A robot joint reads its output angle with coils printed on a fixed circuit board; they sense a conducting target that covers half a turn, in a band from 23 to 28.6 mm across, 0.5 mm away. Heights are from the board. The target turns with a 19.98 mm steel tube that has a keyway at one side, 1.5 mm wide with its floor 9.55 mm from the axis. A retaining ring on the tube has its front face at 2.1 and spreads to 22.8 mm while it is fitted, after this part. A wave washer, 20.2 to 22.2 mm across, pushes back with 17 N and needs its seat at 3.7. From 1.6 forward, a fast rotor sleeve with a 27 mm bore surrounds all this, and a ring magnet sits on the sleeve. The tube turns at 200 rpm at most. Yearly: 1,000.

Aluminium conducts well and doesn't disturb the nearby magnet, so one piece of 6061-T6 serves as target, key and washer seat. It is turned on both sides, then milled.

The vane is a half ring, 0.6 mm thick, with its face at 0.5. Half a turn of metal gives one signal period per turn, so the angle is absolute. The other half is milled away up to 2.1. The vane's 23 mm bore lets the spread retaining ring pass inside it with 0.1 mm to spare.

The body rests on that ring at 2.1 and carries the washer at 3.7. It is 26.4 mm across where it enters the rotor's sleeve, which leaves 0.3 mm all round.

A tongue, 1.49 mm wide, enters the keyway, so the vane can't slip. It stops 0.05 mm above the keyway's floor, and the tube alone centres the hub. A relief at each side of the tongue gives the 1.2 mm cutter room.

The part in build123d (millimetres):

```python
"""Encoder hub. It slides on the tube up to the wave washer, and stands on a retaining ring, which sets the washer's height.

The board's face, from which the brief counts heights, is at z = 5.8 here."""

from math import dist
from build123d import *

BODY_R = 28.5
FIT = 0.01  # the tongue's play in the keyway, off its width
TUBE_R = 10
VANE_RS, VANE_Z, VANE_T = (11.5, 14.3), 6.3, 0.6  # a half ring over the coils of the board's inductive encoder; the retaining ring passes inside it, spread on the tube
ENCODER_R = 13.2
ENCODER_Z = 7.9
ENCODER_FLANGE_Z = 8.9
WAVE_Z = 9.5
WAVE_RS = (10.1, 11.1)
TONGUE_W = 1.5
TONGUE_R = 9.6
TONGUE_RELIEF_D = 1.2


def chamfered(profile):
    points = []
    for before, corner, after in zip(profile[-1:] + profile[:-1], profile, profile[1:] + profile[:1]):
        if len(corner) == 2:
            points.append(corner)
            continue
        for other in (before, after):
            share = corner[2] / dist(corner[:2], other[:2])
            points.append(tuple(c + (o - c) * share for c, o in zip(corner[:2], other)))
    return points


def section(profile):
    with BuildSketch(Plane.XZ, mode=Mode.PRIVATE) as sketch:
        Polygon(*chamfered(profile)[::-1], align=None)
    return sketch.sketch


ENCODER_HUB = [(WAVE_RS[1] + 0.2, WAVE_Z), (WAVE_RS[1] + 0.2, ENCODER_FLANGE_Z), (ENCODER_R, ENCODER_FLANGE_Z), (ENCODER_R, VANE_Z + VANE_T), (VANE_RS[1], VANE_Z + VANE_T),
               (VANE_RS[1], VANE_Z), (VANE_RS[0], VANE_Z), (VANE_RS[0], ENCODER_Z), (TONGUE_R, ENCODER_Z), (TONGUE_R, WAVE_Z)]


def tongued_bore():
    """The encoder hub's bore, with a tongue for the tube's keyway and a relief for the cutter at each side of it."""
    with BuildSketch(mode=Mode.PRIVATE) as bore:
        Circle(TUBE_R)
        with Locations((0, -TUBE_R)):
            Rectangle(TONGUE_W - FIT, 2 * (TUBE_R - TONGUE_R), mode=Mode.SUBTRACT)
        with Locations((0, -TUBE_R)), GridLocations(TONGUE_W - FIT + TONGUE_RELIEF_D, 0, 2, 1):
            SlotCenterToCenter(2 * (TUBE_R - TONGUE_R), TONGUE_RELIEF_D, rotation=90)
        Circle(TUBE_R + TONGUE_RELIEF_D, mode=Mode.INTERSECT)
    return bore.sketch


with BuildPart() as part:
    revolve(section(ENCODER_HUB), Axis.Z)
    extrude(tongued_bore(), amount=WAVE_Z, dir=(0, 0, 1), mode=Mode.SUBTRACT)
    Box(2 * BODY_R, BODY_R, ENCODER_Z, align=(Align.CENTER, Align.MAX, Align.MIN), mode=Mode.SUBTRACT)

result = part.part
```
